Kitchen units stand a little off the wall, and a 6 mm screw with an 18 mm washer ties each one back through its thin sheet back, whose inner face is 32.2 mm from the masonry. A spacer is needed round the screw, 1,200 a year, that takes a clamping force of about 1,000 N from the washer to the wall so that the sheet isn't drawn in. It is put in from inside the cupboard through a 12.5 mm hole in the sheet, after the wall has been drilled and plugged through that same hole, and the wall may be damp.

The washer should land on the spacer and the sheet together, so the spacer is exactly as long as the distance to the wall, 32.2 mm. Its 12 mm outside passes the 12.5 mm hole with a quarter of a millimetre all round, and the washer still overlaps the sheet. The 7 mm bore lets the 6 mm screw through freely, even when the plug sits slightly askew.

That leaves a wall of 2.5 mm and an area of 75 mm². Under 1,000 N the stress is 13 MPa, far below what 6063-T6 aluminium bears, and aluminium doesn't rust against a damp wall.

It is a plain ring, so it is sawn from stock tube. Tumbling takes off the burrs, which would otherwise catch in the hole or hold the washer off.

The model, in FreeCAD:

```python
"""Wall sleeve. Carries a wall screw's clamping force from its washer to the wall."""

import FreeCAD as App
import Part
from FreeCAD import Vector

TUBE_DEPTH = 25
WALL_GAP = 6
SLEEVE = 12
SLEEVE_BORE = 7
SHEET = 1.2
LINING = TUBE_DEPTH + SHEET  # from a unit's outside to the panel's inner face

bore = SLEEVE_BORE
outside = SLEEVE
thickness = LINING + WALL_GAP

result = Part.makeCylinder(outside / 2, thickness).cut(Part.makeCylinder(bore / 2, thickness))
Part.show(result)
```
